Crates slide on and off a robot's aluminium deck, and its rim takes the knocks. The rim needs a guard that also hides the joint to the covers below.

- Outline: 590 x 860 mm with 110 mm corner radii. Each long side is set back 24 mm over a length of 432 mm, with slanted ends 20 mm long. The rear is set back 34 mm over 232 mm, with slanted ends 35 mm long.
- The deck is 6 mm thick, its top 250 mm above the floor. Its edge lies 5 mm inside the outline, and 3 mm inside along the set-back parts. Its top can be machined to suit.
- The covers end at 246 mm and must not be touched.
- The load surface must stay flat, without a step.
- Indoor use, 200 a year, no mould.

To leave no step, the guard has to lie in a rebate in the deck. A flat ring of 2 mm ABS does that: its top is level with the load surface, and its underside stays 2 mm above the covers.

It is routed from sheet in one piece. That wastes the middle of the sheet, but it needs no mould and leaves no joints at the corners to lift. A laser would melt the edges of ABS and give off poisonous fumes. A 2 mm cutter leaves a 1 mm radius in the six corners of the ring's opening that are drawn sharp. That leaves 0.1 mm of plastic standing in each, so the rebate's inner edge is cut 0.2 mm clear of the ring.

The ring follows the outline, so it reaches 5 mm past the deck's edge, or 3 mm along the set-back parts, and covers the joint. It is 16 mm wide round the corners, which leaves 11 mm to bond. Along the set-back parts it narrows to 5 mm, to keep more metal deck under the load. Only 2 mm of width is bonded there, and that is its weak place. The inner corners at the set-backs have a 5.5 mm radius that a router can follow in the deck.

CAD program (build123d, mm):

```python
"""Deck edging. Guards the deck's edge and covers the joint to the covers."""

import math
from build123d import *

WIDTH, LENGTH, HEIGHT, CORNER = 590, 860, 250, 110
SIDE, END = WIDTH / 2, LENGTH / 2
SIDE_CHAMFER, SIDE_CHAMFER_DEEP, SIDE_FACET = 216, 24, 20  # half length, depth, length of the facet at each end
REAR_CHAMFER, REAR_CHAMFER_DEEP, REAR_FACET = 116, 34, 35
EDGING_T = 2
EDGING_W = 16
EDGING_NECK = 5
DECK_NOTCH_R = 5.5  # the cutter rounds the inner corners of the notches


def deck_outline(inset, neck):
    """The body in plan, drawn in by inset, with the notches of its three chamfers widened by neck."""
    with BuildSketch() as plan:
        RectangleRounded(WIDTH - 2 * inset, LENGTH - 2 * inset, CORNER - inset)
        sides = [(turn, SIDE, SIDE_CHAMFER, SIDE_FACET, SIDE_CHAMFER_DEEP) for turn in (90, -90)]
        for turn, edge, half, run, deep in sides + [(0, END, REAR_CHAMFER, REAR_FACET, REAR_CHAMFER_DEEP)]:
            floor, half = edge - deep - neck, half + neck * math.tan(math.atan2(deep, run) / 2)
            with Locations(Rotation(0, 0, turn)):
                Polygon((-half, floor), (half, floor), (half + 2 * run, floor + 2 * deep), (-half - 2 * run, floor + 2 * deep), align=None, mode=Mode.SUBTRACT)
        corners = [v for v in plan.vertices() if abs(v.X) < SIDE - CORNER - 1 or abs(v.Y) < END - CORNER - 1]
        inner = [v for v in corners if abs(v.X) < SIDE - inset - 1 and abs(v.Y) < END - inset - 1]
        fillet(inner, DECK_NOTCH_R if neck else 1)
    return plan.sketch


with BuildPart() as edging:
    with BuildSketch(Plane.XY.offset(HEIGHT)):
        add(deck_outline(0, 0))
        add(deck_outline(EDGING_W, EDGING_NECK), mode=Mode.SUBTRACT)
    extrude(amount=-EDGING_T)

result = edging.part
```
